This plate closes the arm end of a robot hand's forearm, and joins the forearm's cage to the two cheeks of the tilting mount. Air and power enter through it.

Datum: the forearm's axis, with x toward the thumb.

- Cage, on the inner side: M3 threads at radius 29.9 mm, at 78°, 102°, 258° and 282°.
- Cheeks, on the outer side: M4 threads at x 29 and −11 mm, each at y ±5.5 mm; the screws come from inside.
- Two M10 × 1 bulkhead air unions at radius 27 mm, at 138° and 222°.
- An M8 × 1 panel plug at radius 28.5 mm, at 180°.
- Covers close round the plate with an inside radius of 34.8 mm.
- Moment from cheeks to cage: 13 N m at rest, 39 N m in an emergency stop.

Ten are needed a year.

Every interface is a hole square to one flat face, so a round plate does the job. I mill it from 6061-T6 plate in two set-ups; ten a year don't justify a tool, and aluminium takes the fine threads directly.

The thickness is 6 mm. That gives six turns to the M10 × 1 and M8 × 1 threads, and the M3 heads can sink into the outer face with solid metal under them. The cheeks' screws pass through 4.5 mm holes, whose play lets the cheeks be lined up before they are tightened.

The radius is 34.5 mm, which clears the covers by 0.3 mm. It leaves 2.5 mm of metal outside the air unions, 2 mm outside the plug, and 1.2 mm at the mouths of the M3 countersinks, the thinnest places on the rim.

The part in CadQuery (millimetres):

```python
"""Base plate."""

import math
import cadquery as cq

BASE_FACE, BASE_T, BASE_R = -178, 6, 34.5
BASE_SCREWS = (78, 102, 258, 282)
BASE_SCREW_R = 29.9
SOCKET_THREAD, SOCKET_AT = 8, (28.5, 180)  # M8 x 1
UNION_THREAD = 10
UNION_R = 27
UNION_ANGLES = (138, 222)
MOUNT_Y = 9
BARREL_W = 31.9
KNUCKLE_PLAY = 0.1
CHEEK_SCREW_IN = 4
CHEEK_SCREW_PITCH = 11
CLEAR = {2.2: 2.4, 2.5: 2.9, 3: 3.4, 4: 4.5, 5: 5.5, 6: 6.6}  # clearance holes
SUNK_D = 6.72


def polar(r, angle):
    return (r * math.cos(math.radians(angle)), r * math.sin(math.radians(angle)))


BASE_SCREW_AT, UNIONS = [polar(BASE_SCREW_R, a) for a in BASE_SCREWS], [polar(UNION_R, a) for a in UNION_ANGLES]
CHEEK_IN = (BARREL_W + KNUCKLE_PLAY) / 2
CHEEK_SCREW_AT = [(MOUNT_Y + a * (CHEEK_IN + CHEEK_SCREW_IN), b * CHEEK_SCREW_PITCH / 2) for a in (1, -1) for b in (1, -1)]

plate = (
    cq.Workplane("XY", origin=(0, 0, BASE_FACE))
    .circle(BASE_R)
    .pushPoints(CHEEK_SCREW_AT)
    .circle(CLEAR[4] / 2)
    .pushPoints(UNIONS)
    .circle(UNION_THREAD / 2)
    .pushPoints([polar(*SOCKET_AT)])
    .circle(SOCKET_THREAD / 2)
    .extrude(BASE_T)
)

# For ISO 10642 M3 screws
plate = (
    plate.faces("<Z")
    .workplane(origin=(0, 0, BASE_FACE))
    .pushPoints(BASE_SCREW_AT)
    .cskHole(CLEAR[3], SUNK_D, 90)
)

result = plate
```
